Across the roof of a generator's canopy runs a recess for the lifting eyes, and each of its two long sides needs a wall that closes the roof's end and leads rain into the gutter at the bottom; two a set make 400 a year. Heights are from the top of the side walls and widths from the canopy's middle: the roof's skin has its underside at +38.5 mm, its hollow eaves are open from 713 to 748.5 mm and from +1.5 to +38.5 mm, with an inner radius of 4 mm at their bends, and below them the side walls' flanges reach in to 713 mm. The gutter's floor is at -55 mm, its upright rim, with a 4 mm bend at the foot, ends at -5 mm behind the new wall and holds M6 nuts at -28 mm, 200 and 600 mm either side of the middle; a fitter of 1 kN may step on the roof's edge above.

Rain on the roof must end in the gutter, never behind it. The wall therefore hangs inside the gutter's rim and overlaps it by 49 - 5 = 44 mm; water would have to climb that far between the two to get in. Its lower edge stops 6 mm above the gutter's floor, clear of the 4 mm bend, so the sheet lies flat against the rim.

It is cut by laser and folded from 1.5 mm DC01, like a roof of thin sheet, to which it is welded. At the top it turns back 37 mm under the skin. That flange stiffens the edge on which a fitter may step, and four M6 bolts lead his weight into the gutter's rim.

The folded part ends 709 mm from the middle, 4 mm short of the side walls' flanges, a gap for sealant. Above them a square ear of 36.8 mm at each end closes the hollow eave, with 0.1 mm of play above, below and outside. But beside each ear the relief for the fold leaves a hole right under the skin, 5 mm high and at least 2.6 mm wide, and there rain would get behind the wall. The ear's rounded corner widens the hole to 6.6 mm at the top. The sealant's bead, as drawn, ends at +6 mm and leaves the hole open. So its designer is asked to carry it on up from the gap to the skin, at +38.5 mm, and to fill the hole. A bead 15 mm wide, from 704 to 719 mm, covers it and grips the sheet on both sides.

The model, in OpenSCAD:

```openscad
// Roof apron. A wall of the recess that holds the lifting eyes.

$fn = 96;

CLEAR_M6 = 6.6;
WIDTH = 1500;
SIDE = WIDTH / 2;
WALL_H = 1920;
ROOF_H = 40;
ROOF_BEND = 4;
POST_H = 1865;
SKIN = 1.5;  // sheet
SKIN_BEND = 2.5;  // inner bend radius
FLANGE = 37;
GUTTER_BOLTS = [-600, -200, 200, 600];
GUTTER_BOLT_Z = 27;
APRON_EDGE = 6;
BEND = SKIN_BEND + SKIN;  // outer radius; the folded part also stops this far short of the side walls' flanges
eps = 0.01;

function arc(centre, r, from, to, steps = 24) =
    [for (i = [0 : steps])
        let (a = from + (to - from) * i / steps)
        centre + r * [cos(a), sin(a)]];

module rect(w, h, radius) {
    offset(r = radius) square([w - 2 * radius, h - 2 * radius], center = true);
}

// The section of the folded sheet, in x and z: a web with a flange at its top.
module folded_section(bottom, top) {
    centre = [-BEND, top - BEND];
    polygon(concat(
        [[0, bottom]],
        arc(centre, BEND, 0, 90),
        [[-FLANGE, top], [-FLANGE, top - SKIN]],
        arc(centre, SKIN_BEND, 90, 0),
        [[-SKIN, bottom]]
    ));
}

// Welded into a roof's end. Its flange lies between the eaves, which its two ears close.
// The relief beside each ear is open here; the sealant's bead has yet to be carried up to the roof's skin to fill it.
module roof_end(bottom) {
    inner = SIDE - FLANGE - BEND;
    ear = ROOF_H - 2 * SKIN - 0.2;
    rotate([90, 0, 0])
        linear_extrude(2 * inner, center = true)
            folded_section(bottom, ROOF_H - SKIN);
    translate([-SKIN, -inner - 2 * BEND, BEND + 1])
        cube([SKIN, 2 * (inner + 2 * BEND), ROOF_H - SKIN - 2 * BEND - 2]);
    for (s = [-1, 1])
        translate([-SKIN, s * (SIDE - ROOF_H / 2), ROOF_H / 2])
            rotate([90, 0, 90])
                linear_extrude(SKIN)
                    rect(ear, ear, ROOF_BEND);
}

difference() {
    roof_end(POST_H + APRON_EDGE - WALL_H);
    for (y = GUTTER_BOLTS)
        translate([-SKIN - eps, y, POST_H + GUTTER_BOLT_Z - WALL_H])
            rotate([90, 0, 90])
                cylinder(d = CLEAR_M6, h = SKIN + 2 * eps);
}
```
